- Carries the positive electrode of a gel tank and its terminal; must come out for repair.
- Datum: tank centre at rim height, x towards this end, z up.
- Tank: end wall's inner face at x 166, leaning in 1°; trough floor at z −59, 212 mm between side walls. Ledge pocket x 170 to 189, 10 mm deep.
- Seats at x 178, y ±65, z −12: 8.3 mm wide along x. M4 x 10 screws enter 8 mm from below.
- Platinum wire, 0.3 mm: straight at x 161.2, z −45.5, y ±95.5, facing the gel. It rises in a 1 mm sleeve inside the end wall. Bubbles must escape.
- Terminal: M4 stud at x 178, y 93, reaching 8.1 mm below the surface it is clamped to. Rinse water reaches the underside, so nothing live there.
- The lid, 4 mm thick, rests on this part at z 9. Its oval hole at x 178, y 0 is 19.2 x 39.6 mm, with sides of R 34.6 and ends of R 6.1. A thumb presses with 30 N at x 178, y 0, above the lid's top.
- Buffer at pH 8.3, up to 65 °C. 2,000 a year.

A live terminal in a wet place asks for an insulating, flame-retardant plastic: polycarbonate V0, injection moulded.

A flange 4 mm thick lies on the rim, and an apron 3.5 mm thick hangs 49 mm into the trough. The wire lies in a groove 1 mm deep, whose 45° flank lets bubbles run up. Pairs of 1.2 mm holes lace it in three places, and another hole ties off its end. A 1.2 mm hole at x 164.3 takes the sleeve down inside the tank's wall.

Two posts, 12 mm long, drop into the seats and are tapped M4 for 10 mm. The terminal's post is blind: its hole is 10.5 mm deep with a conical end, and about 2 mm of plastic closes it below.

Two studs, 5 mm high, hold the lid at z 9. The oval thumb boss, 18 x 38 mm, rises to z 15, 2 mm above the lid. It is cored to 3 mm walls against sink marks.

The model, in OpenSCAD:

```openscad
// Red cassette.

$fn = 48;
eps = 0.01;

DRAFT = 1;
FINE_DRAFT = 0.5;
ROOT_R = 1;
WALL = 4;
LEDGE_H = 14;
PEG_H = 2;
FLANGE_IN = 160;
FLANGE_OUT = 191;
FLANGE_W = 217;
FLANGE_T = 4;
FLANGE_R = 2;
APRON_W = 208;
APRON_T = 3.5;
APRON_H = 49;
NOTCH_W = 2;
BOSS_X = 178;
BOSS_W = 18;
BOSS_SIDE_R = 34;
BOSS_END_R = 5.5;
BOSS_H = 11;
BOSS_WALL = 3;
BOSS_TOP_R = 1;
// two studs hold the lid, clear of the terminal
REST_Y = 104;
REST_D = 5;
REST_H = 5;
// screw posts
POST_Y = 65;
POST_D = 8.5;
POST_H = LEDGE_H - WALL + PEG_H;
POST_THREAD = 10;
PIN_X = 178;
PIN_Y = 93;
// a blind post takes the pin's stud, so that nothing under the flange is live
PIN_POST_H = 9.5;
PIN_HOLE = 10.5;
PIN_THREAD = 9.3;
M4 = 4;
M4_CORE = 3.3;
WIRE_LOOP_R = 2.5;
WIRE_DROP = 45.5;
WIRE_HOLE = 1.2;
// guards the wire; bubbles run up its 45 degree flank
GROOVE_DEPTH = 1;
GROOVE_FLOOR = 0.6;
// the wire is laced through the apron and tied off at its end
STITCH_Y = [48, 0, -48];
STITCH_L = 4;
TIE_L = 6;
WIRE_Y = PIN_Y + WIRE_LOOP_R;
RISER_X = FLANGE_IN + APRON_T + 0.8;

side = 1;

function lean(height, angle = DRAFT) = height * tan(angle);

// The arc from the flange's underside into a drafted wall that meets it at x.
function root_arc(x, angle, steps = 6) =
    let (centre = x - lean(ROOT_R, angle) + ROOT_R / cos(angle))
    [for (i = [0:steps])
        let (a = 90 + i * (90 - angle) / steps)
        [centre + ROOT_R * cos(a), ROOT_R * (sin(a) - 1)]];

// An arc's points, without the last one.
function arc(x, y, r, from, to, steps = 16) =
    [for (i = [0:steps - 1])
        let (a = from + i * (to - from) / steps)
        [x + r * cos(a), y + r * sin(a)]];

// The thumb boss's outline of four arcs.
function oval(grow = 0) =
    let (
        side_x = BOSS_SIDE_R - BOSS_W / 2,
        reach = acos(side_x / (BOSS_SIDE_R - BOSS_END_R)),
        end_y = (BOSS_SIDE_R - BOSS_END_R) * sin(reach),
        side_r = BOSS_SIDE_R + grow,
        end_r = BOSS_END_R + grow
    )
    concat(
        arc(-side_x, 0, side_r, -reach, reach),
        arc(0, end_y, end_r, reach, 180 - reach),
        arc(side_x, 0, side_r, 180 - reach, 180 + reach),
        arc(0, -end_y, end_r, 180 + reach, 360 - reach));

// A body through ovals, from (grow, height) levels that go up.
module oval_body(levels) {
    n = len(oval());
    top = len(levels) - 1;
    polyhedron(
        points = [for (l = levels, p = oval(l[0])) [p[0], p[1], l[1]]],
        faces = concat(
            [[for (i = [0:n - 1]) i]],
            [[for (i = [n - 1:-1:0]) top * n + i]],
            [for (k = [0:top - 1], i = [0:n - 1])
                [k * n + i, (k + 1) * n + i, (k + 1) * n + (i + 1) % n]],
            [for (k = [0:top - 1], i = [0:n - 1])
                [k * n + i, (k + 1) * n + (i + 1) % n, k * n + (i + 1) % n]]));
}

module flange() {
    x = (FLANGE_OUT - FLANGE_IN) / 2 - FLANGE_R;
    y = FLANGE_W / 2 - FLANGE_R;
    translate([(FLANGE_IN + FLANGE_OUT) / 2, 0, 0])
        hull()
            for (i = [-1, 1], j = [-1, 1])
                translate([i * x, j * y, 0])
                    cylinder(h = FLANGE_T, r1 = FLANGE_R, r2 = FLANGE_R - lean(FLANGE_T));
}

module apron() {
    thinner = lean(APRON_H, FINE_DRAFT);
    back = FLANGE_IN + APRON_T;
    root = root_arc(back, FINE_DRAFT);
    intersection() {
        rotate([90, 0, 0])
            linear_extrude(APRON_W + 2, center = true)
                polygon(concat(
                    [[FLANGE_IN + thinner, -APRON_H], [FLANGE_IN, 0],
                     [FLANGE_IN + eps, eps], [root[0][0], eps]],
                    root,
                    [[back - thinner, -APRON_H]]));
        translate([FLANGE_IN - 1, 0, 0])
            rotate([90, 0, 90])
                linear_extrude(APRON_T + 2 * ROOT_R + 2)
                    polygon([
                        [-APRON_W / 2, 0], [-APRON_W / 2, 1],
                        [APRON_W / 2, 1], [APRON_W / 2, 0],
                        [APRON_W / 2 - thinner, -APRON_H],
                        [thinner - APRON_W / 2, -APRON_H]]);
    }
}

module boss(steps = 6) {
    shoulder = BOSS_H - BOSS_TOP_R;
    inset = -lean(shoulder) - BOSS_TOP_R / cos(DRAFT);
    translate([BOSS_X, 0, FLANGE_T])
        oval_body(concat(
            [[lean(eps), -eps]],
            [for (i = [0:steps])
                let (a = DRAFT + i * (90 - DRAFT) / steps)
                [inset + BOSS_TOP_R * cos(a), shoulder + BOSS_TOP_R * sin(a)]]));
}

module boss_core() {
    h = FLANGE_T + BOSS_H - BOSS_WALL;
    translate([BOSS_X, 0, 0])
        oval_body([[lean(eps) - BOSS_WALL, -eps], [-BOSS_WALL - lean(h), h]]);
}

module rest() {
    translate([0, 0, FLANGE_T - eps])
        cylinder(h = REST_H + eps, r1 = REST_D / 2 + lean(eps), r2 = REST_D / 2 - lean(REST_H));
}

// A post that hangs from the flange, with a filleted root.
module post(height) {
    root = root_arc(POST_D / 2, DRAFT);
    rotate_extrude()
        polygon(concat(
            [[0, eps], [root[0][0], eps]],
            root,
            [[POST_D / 2 - lean(height), -height], [0, -height]]));
}

// A blind M4 hole that runs up from z = 0.
module tapped(thread, depth) {
    rotate_extrude()
        polygon([
            [0, -eps], [M4 / 2, -eps], [M4 / 2, thread], [M4_CORE / 2, thread],
            [M4_CORE / 2, depth], [0, depth + 1]]);
}

module lacing_holes() {
    places = concat(
        [for (y = STITCH_Y, i = [-1, 1]) y + i * STITCH_L / 2],
        [side * (TIE_L - WIRE_Y)]);
    for (y = places)
        translate([FLANGE_IN, y, -WIRE_DROP])
            rotate([0, 90, 0])
                cylinder(h = APRON_T, d = WIRE_HOLE, $fn = 24);
}

// the wire's groove, from a notch at one corner to a notch at the other
module wire_groove() {
    groove_x = FLANGE_IN + lean(WIRE_DROP, FINE_DRAFT) + GROOVE_DEPTH;
    inner = GROOVE_FLOOR / 2;
    outer = inner + 2 * GROOVE_DEPTH;
    translate([groove_x, 0, -WIRE_DROP])
        rotate([90, 0, 0])
            linear_extrude(2 * WIRE_Y, center = true)
                polygon([
                    [-2 * GROOVE_DEPTH, -outer], [0, -inner],
                    [0, inner], [-2 * GROOVE_DEPTH, outer]]);

    notch_h = APRON_H - WIRE_DROP + WIRE_HOLE / 2;
    for (y = [-WIRE_Y, WIRE_Y])
        translate([groove_x, y, -APRON_H - eps])
            linear_extrude(notch_h + eps, scale = [1, 1 - 2 * lean(notch_h) / NOTCH_W])
                square([2 * APRON_T, NOTCH_W], center = true);
}

// Flange, hanging apron, thumb boss and posts; z = 0 lies on the tank's rim.
// The terminal's post stands at the +y end, by the tank's rear wall.
difference() {
    union() {
        flange();
        apron();
        boss();
        for (y = [-REST_Y, REST_Y])
            translate([BOSS_X, y, 0])
                rest();
        for (y = [-POST_Y, POST_Y])
            translate([BOSS_X, y, 0])
                post(POST_H);
        translate([PIN_X, side * PIN_Y, 0])
            post(PIN_POST_H);
    }

    // the boss is cored from below
    boss_core();

    wire_groove();
    lacing_holes();

    for (y = [-POST_Y, POST_Y])
        translate([BOSS_X, y, -POST_H])
            tapped(POST_THREAD, POST_H);
    translate([PIN_X, side * PIN_Y, FLANGE_T])
        rotate([180, 0, 0])
            tapped(PIN_THREAD, PIN_HOLE);

    // the sleeve goes down inside the tank's wall
    translate([RISER_X, side * WIRE_Y, -2 * ROOT_R])
        cylinder(h = FLANGE_T + 2 * ROOT_R + eps, d = WIRE_HOLE, $fn = 24);
}
```
